Design the fixed stud for the middle gear of a three-gear train in a climbing drive. Take z = 0 at the back of the aluminium plate that holds it; the gears lie on the far side.

The plate is 15 mm thick with a 14 mm reamed hole. The gear runs on two sealed ball bearings, 12 x 28 x 8 mm, side by side from z = 24 to 40. Only their inner rings, up to 17 mm diameter, may be touched. The case roof is at z = 48. Behind the plate a space of 13 mm radius round the hole is free.

Both neighbouring gears push the same way, square to the stud: 2,600 N together for seconds in service, 5,050 N at motor peak. The stud must not turn or work loose. It sits in grease. We build 1,200 a year.

Everything here is round and stepped, so the stud is turned from C45 bar in two set-ups.

The foot is 14.03 mm, a press fit in the plate. A 22 mm collar lands on the plate's face, and an M6 screw from behind pulls it tight. The foot stops 0.2 mm inside the plate, so the screw's washer bears on the plate and really clamps.

After the collar a 16 mm step touches only the inner ring. The bearing seat is 12.01 mm, and a clip in a 9 mm groove keeps the bearings on.

The load acts at z = 32, which is 17 mm from the plate. In service that is 2,600 × 17 = 44 Nm, or 164 MPa in the 14 mm section. The motor peak gives about 320 MPa if the foot alone bends; the clamped collar takes a share. Normalised C45 of this size yields from about 305 MPa, so order the bar quenched and tempered, which holds 430 MPa.

CAD program (build123d, mm):

```python
"""Idler stud. The plate's back, z = 0 in the brief, lies at z = 23 here."""

import math
from collections import namedtuple
from build123d import *

HEAD_Y = (23, 38)
GEAR_Y = 47
STUD_FOOT = 14
Gear = namedtuple("Gear", "module teeth wide bore key")
PRESS = 0.02  # by which a seat is smaller than what is pressed into it
CLIMB_IDLER = Gear(2, 28, 16, 28 - PRESS, 0)
PITCH = {3: 0.5, 4: 0.7, 5: 0.8, 6: 1, 8: 1.25, 10: 1.5}
STANDARD = {"Cap screw": "ISO4762", "Button screw": "ISO7380", "Sunk screw": "ISO10642"}
CAP, BUTTON, SUNK = STANDARD
X, Y, Z = Vector(1, 0, 0), Vector(0, 1, 0), Vector(0, 0, 1)
CUT = Mode.SUBTRACT


def facing(way, at=(0, 0, 0), x=None):
    """The place at `at` whose Z looks along `way`."""
    return Plane(at, x or (Y if abs(way.X) > 0.9 else X), way).location


class Screws(namedtuple("Screws", "kind d length grip seats")):
    """A set of like screws. grip: what they clamp; seats: where their heads bear."""

    def on(self, *places):
        return self._replace(seats=[place * seat for place in places for seat in self.seats])


def screws(kind, d, length, grip, way, points):
    return Screws(kind, d, length, grip, [facing(way, point) for point in points])


END_SCREW = screws(BUTTON, 6, 14, 3, Z, [(0, 0, 3)])  # through an end washer that lies on z = 0


def outline(corners, grow=0):
    """A flat face through corners (u, v) or (u, v, radius), grown all round by `grow`."""
    points = [Vector(*c[:2]) for c in corners]
    sense = math.copysign(1, sum(p.cross(q).Z for p, q in zip(points, points[1:] + points[:1])))
    runs = []
    for k, corner in enumerate(corners):
        back, on = ((points[(k + step) % len(points)] - points[k]).normalized() for step in (-1, 1))
        half, middle = math.acos(back.dot(on)) / 2, (back + on).normalized()
        out = grow * math.copysign(1, on.cross(back).Z * sense)
        tip = points[k] - middle * (out / math.sin(half))
        r = max(corner[2] + out, 0.3) if len(corner) > 2 else 0
        runs.append((tip + back * (r / math.tan(half)), tip + middle * (r / math.sin(half) - r), tip + on * (r / math.tan(half))))
    edges = []
    for run, after in zip(runs, runs[1:] + runs[:1]):
        if (run[0] - run[2]).length > 1e-6:
            edges.append(Edge.make_three_point_arc(*run))
        if (run[2] - after[0]).length > 1e-6:
            edges.append(Edge.make_line(run[2], after[0]))
    return Face(Wire(edges))


def turned(profile, at=Location(), mode=Mode.ADD):
    """Revolves corners (r, z) about the Z of a place."""
    revolve(at * (Plane.XZ * outline(profile)), Axis(at.position, Plane(at).z_dir), mode=mode)


def stepped(*steps):
    """Corners (r, z) of a solid round piece, from steps (diameter, from, to)."""
    return [(0, steps[0][1]), *((d / 2, z) for d, *ends in steps for z in ends), (0, steps[-1][2])]


def bore_all(profile, places):
    tool = Solid.revolve(Plane.XZ * outline(profile), 360, Axis.Z)
    add([tool.moved(place) for place in places], mode=CUT)


def tap(these, through=0):
    """Tapped holes: through a wall, or blind with the tap drill running on under the thread."""
    pitch, top = PITCH[these.d], -these.grip
    if through:
        bore_all(stepped((these.d, top - through, top)), these.seats)
    else:
        end = -these.length - 1.5 * pitch
        bore_all(stepped((these.d - pitch, end - 2 * pitch, end), (these.d, end, top)), these.seats)


STUD_CLIP = GEAR_Y + CLIMB_IDLER.wide + 0.1
STUD_END_AT = facing(-Z, (0, 0, HEAD_Y[0]))  # a screw draws the stud's collar on to the gear plate
IDLER_STUD = [(0, HEAD_Y[0] + 0.2), (STUD_FOOT / 2 - 0.5, HEAD_Y[0] + 0.2), (STUD_FOOT / 2 + 0.015, HEAD_Y[0] + 1.2), (STUD_FOOT / 2 + 0.015, HEAD_Y[1]),
              (11, HEAD_Y[1]), (11, GEAR_Y - 2), (8, GEAR_Y - 2), (8, GEAR_Y), (6.005, GEAR_Y), (6.005, STUD_CLIP),
              (4.5, STUD_CLIP), (4.5, STUD_CLIP + 1.15), (6.005, STUD_CLIP + 1.15), (6.005, STUD_CLIP + 3), (5.2, STUD_CLIP + 4), (0, STUD_CLIP + 4)]

with BuildPart() as part:
    turned(IDLER_STUD)
    tap(END_SCREW.on(STUD_END_AT))

result = part.part
```
